This part holds a drone's two cameras and tilts with them in a yoke, 135° down and 70° up; x runs right along the tilt axis, y forward, z up.
- Pivots: motor rotor, 18.6 mm across, inner face x = 17.3; bearing, 10 x 3 mm, x = -20 to -17, passing cables. Yoke faces: x = ±20.4; its bow passes 30.9 mm behind the axis.
- Stop: a yoke fin, pointing straight forward from the axis, radius 6.5 to 8.7 mm, 20° wide, reaching x = -18.3; torque 0.02 N·m.
- Lenses: 12.94 mm at x, z = (-2.3, 11) and 14.94 mm at (0, -9.5), shoulders at y = 15.8. Tele ears: M1.6 threads at y = 9, z = 11.4, faces x = ±15.65.
- Back cover at y = -11.5: M1.6 screws at (±9.8, 19.6), (±11.2, -19.4). Front frame at y = 17: two opposed hooks, at left and right, level with the tilt axis, radius 13.6 to 15.2 mm, 8° twist; 1.6 mm pips at (11.6, 13), (0, -20.2).

The cameras give off 3.5 W; 300,000 a year.

The two pivots, both lenses and the stop must keep their places relative to each other while 3.5 W flows out, so one aluminium die casting in A380 carries them all. Its walls are 1.2 mm.

The box is six-sided and 46 mm high. It is widest, at 38.6 mm, some 8 mm above the tilt axis, and narrows above and below that. It is open behind: the core leaves that way, and the cameras enter that way. The outside tapers 1.2° toward the front. Slides form the two side seats, but no die casting holds the play drawn here: 0.03 mm across the bearing, 0.05 mm across the rotor, 0.06 mm across each lens, and 0.02 mm beside each tele ear at its front edge. So the seats and the lens holes are cast small and bored to size in one clamping, and the walls at the ears are milled to 31.4 mm apart.

Round bosses carry the pivots out to x = ±20, 0.4 mm short of the yoke. The inside is held to about 16 mm from the mid-plane, which leaves some 1.1 mm of metal behind the bearing. Both seats open inward through smaller holes, and the bearing's passes the cables.

A groove 2 mm deep spans 225°: the 205° of travel plus the fin's width. The corners are filled for the back screws, with threads 3.6 mm deep.

CAD program (CadQuery, mm):

```python
"""Camera housing."""

import math
import cadquery as cq

SIDES = (1, -1)  # right, left


def pairs(*places):
    """Each place on the right, and its twin on the left."""
    return [(side * x, *rest) for x, *rest in places for side in SIDES]


DRAFT = 1  # degrees
WELL_D = 3.7
MACHINE_SCREW_D = 1.6
MACHINE_CLEAR_D = 1.8
TILT_RANGE = (-135, 70)
TILT_STOP_R, TILT_STOP_ARC, TILT_STOP_DEPTH = (6.5, 8.7), 20, 2  # a fin on the yoke, in a groove of this housing
GM_D = 18.6
GM_L = 8
CAST_WALL = 1.2
YOKE_RING_D = 21.6
TILT_MOTOR_X = 25.3
IDLER_D = 10
IDLER_H = 3
CAMERA_HALF = [(13, 23.2, 4.5), (19.6, 9.5, 9), (15.2, -23, 5.5)]  # x, z, corner radius
CAMERA_Y = (-11.5, 17)
CAMERA_DRAFT = 1.2
CAMERA_BOSS_X = 20
CAMERA_INSIDE_X = 16.1
TELE_AT, TELE_D, WIDE_AT, WIDE_D = (-2.3, 11), 13, (0, -9.5), 15  # x, z
LENS_FRAME_PIPS, LENS_FRAME_PIP = [(11.6, 13), (0, -20.2)], (1.6, 0.3)  # they click into holes; across, and high
LENS_HOOK_R, LENS_HOOK_ANGLES, LENS_HOOK_ARC, LENS_TWIST = (13.6, 15.2), (0, 180), 7, 8  # the frame twists off, for a filter
CAMERA_SIDE_SCREW = (9, 11.4)
CAMERA_SIDE_SEAT = 17
CAMERA_BACK_SCREWS = pairs((9.8, 19.6), (11.2, -19.4))
CAMERA_BACK_THREAD = 3.6


def polar(radius, degrees):
    return (radius * math.cos(math.radians(degrees)), radius * math.sin(math.radians(degrees)))


def whole(half):
    """An outline from its right half."""
    return [(-x, z) for x, z, _ in half] + [(x, z) for x, z, _ in reversed(half)]


def across(x):
    """A workplane square to the tilt axis."""
    return cq.Workplane("YZ", origin=(x, 0, 0))


def upright(y):
    """A workplane in x and z; a negative extrusion goes to the front."""
    return cq.Workplane("XZ", origin=(0, y, 0))


def sector(plane, r0, r1, a0, a1, depth):
    """Part of a ring about the workplane's origin."""
    middle = (a0 + a1) / 2
    return (
        plane.moveTo(*polar(r0, a0))
        .lineTo(*polar(r1, a0))
        .threePointArc(polar(r1, middle), polar(r1, a1))
        .lineTo(*polar(r0, a1))
        .threePointArc(polar(r0, middle), polar(r0, a0))
        .close()
        .extrude(depth)
    )


back, front = CAMERA_Y
corners = whole(CAMERA_HALF)
top_r, side_r, bottom_r = (r for _, _, r in CAMERA_HALF)

# the room inside
room = (
    upright(back - 1)
    .polyline(corners)
    .close()
    .offset2D(-CAST_WALL)
    .extrude(-(front - CAST_WALL - back + 1), taper=CAMERA_DRAFT)
)
room = room.intersect(upright(back - 2).rect(2 * CAMERA_INSIDE_X, 60).extrude(-(front - back + 2), taper=DRAFT))

# the corners are filled, for the screws
corner_r, corner_reach = 1.7, 8
shift = (corner_reach - corner_r) / 2
for x, z in CAMERA_BACK_SCREWS:
    block = (
        cq.Sketch()
        .push([(x + math.copysign(shift, x), z + math.copysign(shift, z))])
        .rect(corner_reach + corner_r, corner_reach + corner_r)
        .reset()
        .vertices()
        .fillet(corner_r)
    )
    room = room.cut(upright(back - 2).placeSketch(block).extrude(-(front - back + 2), taper=-0.7))

# the body, with a boss on each side
profile = (
    cq.Sketch()
    .polygon([*corners, corners[0]])
    .vertices(">Y")
    .fillet(top_r)
    .reset()
    .vertices("<Y")
    .fillet(bottom_r)
    .reset()
    .vertices(">X or <X")
    .fillet(side_r)
    .reset()
)
boss = across(CAMERA_BOSS_X).circle((YOKE_RING_D - 0.4) / 2).extrude(15 - CAMERA_BOSS_X, taper=-2)
housing = (
    upright(back)
    .placeSketch(profile)
    .extrude(-(front - back), taper=CAMERA_DRAFT)
    .union(boss)
    .union(boss.mirror("YZ"))
    .cut(room)
)

# tilt motor
motor_x = TILT_MOTOR_X - GM_L
housing = housing.cut(across(motor_x).circle((GM_D + 0.05) / 2).extrude(25 - motor_x))
housing = housing.cut(across(13).circle((GM_D - 3) / 2).extrude(12, taper=-DRAFT))

# idler
idler_x = IDLER_H - CAMERA_BOSS_X
housing = housing.cut(across(idler_x).circle((IDLER_D + 0.03) / 2).extrude(-25 - idler_x))
housing = housing.cut(across(-13).circle((IDLER_D - 1.4) / 2).extrude(-12, taper=-DRAFT))

# tilt stop
groove = (-TILT_RANGE[1] - TILT_STOP_ARC / 2, -TILT_RANGE[0] + TILT_STOP_ARC / 2)
housing = housing.cut(
    sector(across(-CAMERA_BOSS_X), TILT_STOP_R[0] - 0.3, TILT_STOP_R[1] + 0.3, *groove, TILT_STOP_DEPTH)
)

# slots for the lens frame's two hooks
for a in LENS_HOOK_ANGLES:
    housing = housing.cut(
        sector(
            upright(front - 2),
            LENS_HOOK_R[0] - 0.15,
            LENS_HOOK_R[1] + 0.15,
            a - LENS_HOOK_ARC - LENS_TWIST - 0.6,
            a + 0.3,
            -3,
        )
    )

# side screws
side_screw = (
    across(CAMERA_SIDE_SEAT)
    .center(*CAMERA_SIDE_SCREW)
    .circle((WELL_D - 0.2) / 2)
    .extrude(25 - CAMERA_SIDE_SEAT)
    .union(across(13).center(*CAMERA_SIDE_SCREW).circle(MACHINE_CLEAR_D / 2).extrude(12))
)
housing = housing.cut(side_screw).cut(side_screw.mirror("YZ"))

# lenses, and the pips of their frame
for at, d in ((TELE_AT, TELE_D), (WIDE_AT, WIDE_D), *((at, LENS_FRAME_PIP[0]) for at in LENS_FRAME_PIPS)):
    housing = housing.cut(upright(front - 2).center(*at).circle(d / 2).extrude(-3))

# back screws
housing = housing.cut(
    upright(back).pushPoints(CAMERA_BACK_SCREWS).circle(MACHINE_SCREW_D / 2).extrude(-CAMERA_BACK_THREAD)
)

result = housing
```
